A novelty badge reel gets its character from a flat piece on its front: a slice of pizza, point down, with cheese running over one edge.

1. It is fixed to a flat round face about 29 mm across, centred on the reel's axis.
2. Behind it sits a black case 32 mm across, with a nose reaching 18.5 mm below the axis. The slice should hide all but a sliver of it.
3. A cord fitting and a wire loop hang below the nose, at least 3 mm behind the mounting face. The slice may cover them.
4. Limits: 50 x 60 mm, and 5 mm thick.
5. The whole reel must stay light on a shirt pocket, so this piece may weigh 5 g at most.
6. It is handled daily indoors, so no sharp points.
7. 50,000 a year at low cost; the outline may change with the season.

Flat artwork with a changing outline suits printed sheet cut by laser: a new shape needs a new file, not a mould. I take 3 mm plywood. The area is about 1,340 mm², so the piece weighs some 2.5 g.

The outline is 43 x 52 mm. The crust spans the top of the case and the point runs down to 34 mm below the axis, over the hanging fittings. The left edge passes just inside the case's rim and leaves a sliver up to 1.3 mm wide in view.

Two cheese drips stand out from the right edge. The neck of the larger is about 3 mm wide, so that it does not snap off. The notches beside the drips have 0.5 mm radii and the point has 1.5 mm. The print supplies crust, cheese and salami, so the cut goes straight through and the back stays flat for glue.

The part in CadQuery (millimetres):

```python
"""Topper."""

import math

import cadquery as cq

TOPPER_T = 3
SLICE = [(-0.2, -34.8, 1.5), (2.8, -31.8, 5), (5.8, -25.6, 30), (11.4, -15.8, 0.5), (15.2, -19.6, 2.6),
         (18.8, -17.8, 2), (18.6, -14.6, 2), (12.8, -13.2, 0.5), (13.6, -11.2, 0.5), (17, -12.4, 1.5),
         (17, -8.4, 2), (15, -7.2, 0.5), (16.8, -0.6, 30), (18.6, 4.4, 0.5), (22, 5, 3.2), (22, 12.8, 6),
         (15, 16.4, 14), (1.4, 18.2, 70), (-13.2, 16.2, 22), (-21.2, 11.2, 4), (-20.8, 6.6, 3),
         (-17.2, 4.6, 1.5), (-11.6, -11.2, 60), (-3, -31.6, 6)]


def corner_arc(before, corner, after, r):
    """Start, middle and end of the arc of radius r that rounds a corner."""
    u = (before - corner).normalized()
    v = (after - corner).normalized()
    half = u.getAngle(v) / 2
    reach = r / math.tan(half)
    middle = corner + (u + v).normalized() * (r / math.sin(half) - r)
    return corner + u * reach, middle, corner + v * reach


points = [cq.Vector(x, y, 0) for x, y, r in SLICE]

outline = cq.Workplane("XY")
for i, (x, y, r) in enumerate(SLICE):
    start, middle, end = corner_arc(points[i - 1], points[i], points[(i + 1) % len(points)], r)
    if i == 0:
        outline = outline.moveTo(start.x, start.y)
    else:
        outline = outline.lineTo(start.x, start.y)
    outline = outline.threePointArc((middle.x, middle.y), (end.x, end.y))

topper = outline.close().extrude(TOPPER_T)

result = topper
```
